This cover closes the upper cable terminals of a three-pole 690 V switch, keeps the phases apart, leads arc gas away from the operator's hand and comes off by a firm pull for access to the M10 bolts. Heights are from the mounting plate and distances up from the fuses' middle: the base is 184 mm wide outside, 173.5 mm inside, ends at 115 mm and is 69 mm high, stepped down 2 mm beyond 94.75 mm, with a 3 mm hole in each side wall at 110 mm, height 26.5 mm, and 3.2 mm partitions at ±28.5 mm, which stand 59.5 mm high beyond 74 mm and end at 114.5 mm. Poles are at 0 and ±57 mm with bolts at 87.5 mm; gas leaves chutes 27 mm wide at 76.5 mm, between heights 73 and 88 mm, a guard's lip overhangs from 73.7 mm at height 69.25 mm, the lid leaves 90 mm of height over the poles, its finger scoop, 140 mm wide, dips to 63 mm as far as 151 mm out, a lock bolt passes outside ±79.5 mm up to 97 mm, and cables up to 150 mm² enter at the end, which may lie up to 185 mm out.

The cover must snap, flex and have panels broken out of it, so I choose unfilled PA6 V0 rather than a stiffer glass-filled grade. It is injection moulded with 2 mm walls.

On each side a leaf inside the base wall carries a pip that clicks 0.7 mm deep into the 3 mm hole. Its ramps are 30 degrees for fitting and 50 degrees for removal, so it comes off harder than it goes on. The edge nearest the fuses tucks under the guard's lip.

Three cowls stand against the chute mouths and turn the gas down into each pole's own cable room. Barriers 2.2 mm thick at the root lap the base's partitions and keep those rooms apart. Two slots of 13 x 3.5 mm a pole let air out and keep fingers out. They open from the rooms that take the gas, 91 mm² a pole, so all six are in the end wall, centred at height 63 mm, where they blow upward past the hand. In the recess for the finger scoop they would face the operator at the scoop's tip, 150 to 154 mm out, and arc gas could reach the hand.

A recess 143 mm wide, with its floor at 62 mm, takes the lid's scoop. In the end wall, grooves 0.8 mm deep and rows of slits mark out the cable panels.

The part in CadQuery (millimetres):

```python
"""Upper shroud."""

from math import radians, tan
import cadquery as cq

WALL, PLAY, DRAFT, EDGE_R = 2.5, 0.25, 0.5, 0.8
LEAN = tan(radians(DRAFT))
PITCH = 57
POLES, GAPS = (-PITCH, 0, PITCH), (-PITCH / 2, PITCH / 2)
BLADE_Z = 50
BASE_X, BASE_Y, BASE_Z, SIDE_X = 92, 115, 69, 87.3
RIB = 2
PIP_Y = 110
PIP_Z = (26.5, 64)
GUARD_Y = (41, 76.5)
GUARD_Z = BLADE_Z + 23
SCREEN_T = 1.5
LEAD_IN = 1.2
CHUTE_X = 13.5
CHUTE_Y = 45
CHUTE_Z = 89.8
SHROUD_T = 2
SHROUD_Y = 95
SHROUD_BACK = 1
UPPER_END = 164
APRON_Y, UPPER_APRON_X, SKIRT_Z = 74.6, 79.3, 7  # aprons and skirts shut the terminals in
LAP_X, LAP_Y, LAP_Z = 31.4, 108, 54  # the phase barriers lap the base's partitions
COWL_Y = (GUARD_Y[1] + PLAY, 82, 102)
RECESS_X, RECESS_Y, RECESS_Z = 71.5, (110, 154), 62
AIR_SLOT, AIR_SLOT_PITCH, AIR_SLOT_Z = (13, 3.5), 15, 63
TONGUE_X, TONGUE_Y, TONGUE_Z, TONGUE_ROOT = (84.4, 87), (107.5, 113.7), (20, 33), 125
PIP_W, PIP_FLAT, PIP_CATCH, PIP_RAMPS = 1.6, 0.5, 0.7, (30, 50)  # ramps on and off
GROOVE_W, GROOVE_DEPTH, EDGE_BAND = 1.2, 0.8, 5
NOTCH_X, NOTCH_W, NOTCH_L, NOTCH_Z = 80, (12, 7), 8, 66.5
BREAK_X, BREAK_Z, ARCH_Z, DASH_L, DASH_PITCH = (13, 22), (30, 44), (50, 58), 8, 10
FIN_H, FIN_Z, FIN_FIELD = 4, (20, 30), (10, 30)
LOCK_Y = (86.3, 96.3)


def about(middle, width):
    return middle - width / 2, middle + width / 2


def both(half):
    return -half, half


def wider(pair, by):
    return pair[0] - by, pair[1] + by


def pad(xs, ys, zs, draft=DRAFT):
    """A block that narrows from the first Z to the second."""
    body = (
        cq.Workplane("XY", origin=(sum(xs) / 2, sum(ys) / 2, zs[0]))
        .rect(xs[1] - xs[0], ys[1] - ys[0])
        .extrude(abs(zs[1] - zs[0]), taper=draft)
    )
    return body if zs[1] > zs[0] else body.mirror("XY", (0, 0, zs[0]))


def block(xs, ys, zs):
    return pad(xs, ys, zs, 0)


SIDE_ROOT_X = SIDE_X - BASE_Z * LEAN


def shroud_tongue():
    """A long leaf inside the base's wall; its pip clicks into the small hole, and a firm pull draws it out"""
    under, crest = BASE_Z - SHROUD_T, SIDE_ROOT_X + PIP_Z[0] * LEAN + PIP_CATCH
    foot = sum(TONGUE_X) / 2
    on, off = [(crest - foot) / tan(radians(ramp)) for ramp in PIP_RAMPS]
    pip = (
        cq.Workplane("XY", origin=(0, 0, PIP_Z[0]))
        .polyline([(foot, PIP_Y - on), (crest, PIP_Y), (crest, PIP_Y + PIP_FLAT), (foot, PIP_Y + PIP_FLAT + off)])
        .close()
        .extrude(PIP_W / 2, both=True)
        .intersect(block((0, BASE_X), wider(TONGUE_Y, -0.5), (0, BASE_Z)))
    )
    return (
        pad(TONGUE_X, (TONGUE_Y[0], TONGUE_ROOT + 1), (under, TONGUE_Z[0]))
        .cut(block(TONGUE_X, TONGUE_Y, (TONGUE_Z[1], under)))
        .union(pip)
    )


def shroud(end, apron_x):
    """The hood over three terminals, reaching to Y = end; the lock bolt passes beside its apron."""
    under = BASE_Z - SHROUD_T
    hood = (
        block((0, BASE_X), (SHROUD_Y, end), (SHROUD_BACK, BASE_Z))
        .edges(cq.selectors.BoxSelector((0.1, BASE_Y - 1, SHROUD_T), (BASE_X + 1, end + 1, BASE_Z + 1)))
        .fillet(EDGE_R)
        .union(block((0, apron_x), (APRON_Y, SHROUD_Y), (under, BASE_Z)))
        .cut(block((apron_x, SIDE_X), (SHROUD_Y, LOCK_Y[1] + 0.7), (under, BASE_Z)))
        .cut(pad((-1, BASE_X - SHROUD_T), (0, end - SHROUD_T), (0, under)))
        .cut(pad((-1, BASE_X + 1), (0, BASE_Y + 2 * PLAY), (0, under)))
    )
    # Skirt beside the outer terminal, its rib to the flank, and phase barrier
    t = SHROUD_T + 0.2
    hood = (
        hood.union(pad((apron_x - t, apron_x), (APRON_Y, TONGUE_ROOT + WALL), (under, SKIRT_Z)))
        .union(pad((apron_x - 1, BASE_X - 1), (TONGUE_ROOT, TONGUE_ROOT + WALL), (under, TONGUE_Z[0])))
        .edges(cq.selectors.BoxSelector((apron_x - 0.01, 0, BASE_Z - 0.01), (apron_x + 0.01, end, BASE_Z + 0.01)))
        .chamfer(LEAD_IN)
        .union(pad(about(LAP_X, t), (LAP_Y, end - 1), (under, SKIRT_Z)))
        .union(pad(about(LAP_X, t), (BASE_Y, end - 1), (under, SHROUD_BACK)))
        .union(pad(about(LAP_X, t), (APRON_Y, BASE_Y), (under, LAP_Z)))
        .union(shroud_tongue())
    )
    # Band along the front edge, and notches for a panel frame
    notch = (
        cq.Workplane("XY", origin=(NOTCH_X, end, NOTCH_Z))
        .polyline([(NOTCH_W[1] / 2, -NOTCH_L), (NOTCH_W[0] / 2, 0), (-NOTCH_W[0] / 2, 0), (-NOTCH_W[1] / 2, -NOTCH_L)])
        .close()
        .extrude(BASE_Z - NOTCH_Z)
    )
    hood = (
        hood.cut(block((0, BASE_X - SHROUD_T), about(end - EDGE_BAND, 1), (BASE_Z - 0.4, BASE_Z)))
        .union(pad(about(NOTCH_X, NOTCH_W[0] + SHROUD_T), (end - NOTCH_L - SHROUD_T, end - 1), (under, NOTCH_Z - SHROUD_T)))
        .cut(notch)
        .cut(block(about(NOTCH_X, NOTCH_W[1]), about(end - NOTCH_L / 2, GROOVE_W), (NOTCH_Z - SHROUD_T, NOTCH_Z)))
    )
    hood = hood.union(hood.mirror("YZ", (0, 0, 0)))
    # Break-out panels for the cables, and two finger fins between them
    face = cq.Workplane("XZ", origin=(0, end, 0))
    spring, half = BREAK_Z[1], GROOVE_W / 2
    for x, top in zip(BREAK_X, ARCH_Z):
        rise = top - spring
        radius = (x**2 + rise**2) / (2 * rise)
        dx, dz = half * x / radius, half * (radius - rise) / radius
        arch = (
            face.moveTo(-x - dx, spring + dz)
            .threePointArc((0, top + half), (x + dx, spring + dz))
            .threePointArc((x + dz, spring - dx), (x - dx, spring - dz))
            .threePointArc((0, top - half), (-x + dx, spring - dz))
            .threePointArc((-x - dz, spring - dx), (-x - dx, spring + dz))
            .close()
            .extrude(GROOVE_DEPTH)
        )
        for pole in POLES:
            hood = hood.cut(arch.translate((pole, 0, 0)))
    sills = face.pushPoints([(pole, BREAK_Z[0]) for pole in POLES]).rect(2 * BREAK_X[1], GROOVE_W).extrude(GROOVE_DEPTH)
    jamb = BREAK_Z[1] - RIB
    jambs = (
        face.pushPoints([(pole + x, jamb / 2) for pole in POLES for x in both(BREAK_X[1])])
        .rect(GROOVE_W, jamb)
        .extrude(GROOVE_DEPTH)
    )
    middles = [(gap, FIN_Z[1]) for gap in GAPS]
    fields = (
        face.pushPoints(middles)
        .rect(*FIN_FIELD)
        .extrude(GROOVE_DEPTH)
        .cut(face.pushPoints(middles).rect(*[side - 2 * GROOVE_W for side in FIN_FIELD]).extrude(GROOVE_DEPTH))
    )
    dashes = (
        face.pushPoints(
            [
                (pole + x, BREAK_Z[1] / 2 + (i - 1.5) * DASH_PITCH)
                for pole in POLES
                for x in both(BREAK_X[0])
                for i in range(4)
            ]
        )
        .rect(GROOVE_W, DASH_L)
        .extrude(SHROUD_T + 1)
    )
    fins = (
        cq.Workplane("ZX", origin=(0, end, 0))
        .pushPoints([(sum(FIN_Z) / 2, gap) for gap in GAPS])
        .rect(FIN_Z[1] - FIN_Z[0], RIB)
        .extrude(FIN_H, taper=2)
    )
    return hood.cut(sills).cut(jambs).cut(fields).cut(dashes).union(fins)


def cowl_body(inset):
    """A cowl's outside, or what lies inset within it, open toward the chute and toward the terminal."""
    mouth, knee, toe = COWL_Y
    under, top, back = BASE_Z - SHROUD_T, CHUTE_Z - inset, inset / 2
    return (
        cq.Workplane("YZ")
        .polyline([(0, under), (toe - 3 * back, under), (knee - back, top), (0, top)])
        .close()
        .extrude(CHUTE_X, both=True)
        .intersect(pad(both(CHUTE_X - inset), (CHUTE_Y if inset else mouth, toe + 1), (under, CHUTE_Z)))
    )


upper = shroud(UPPER_END, UPPER_APRON_X)
# Cowls turn each chute's gas away from the hand, into its own pole's cable room; a rib keeps the chute's arc plates from sliding out
for pole in POLES:
    upper = (
        upper.union(cowl_body(0).translate((pole, 0, 0)))
        .cut(cowl_body(SHROUD_T).translate((pole, 0, 0)))
        .union(pad(about(pole, SCREEN_T), (COWL_Y[0] + 0.2, COWL_Y[1]), (CHUTE_Z - 1, GUARD_Z)))
    )
# Recess for the lid's scoop, and two air slots a pole in the end wall, which blow upward past the hand
under = RECESS_Z - SHROUD_T
air_slots = (
    cq.Workplane("XZ", origin=(0, UPPER_END, AIR_SLOT_Z))
    .pushPoints([(pole + x, 0) for pole in POLES for x in both(AIR_SLOT_PITCH / 2)])
    .rect(*AIR_SLOT)
    .extrude(SHROUD_T + 1)
)
upper = (
    upper.union(pad(both(RECESS_X + SHROUD_T), wider(RECESS_Y, SHROUD_T), (BASE_Z - SHROUD_T, under)))
    .cut(pad(both(RECESS_X), RECESS_Y, (BASE_Z, RECESS_Z)))
    .cut(air_slots)
)

result = upper
```
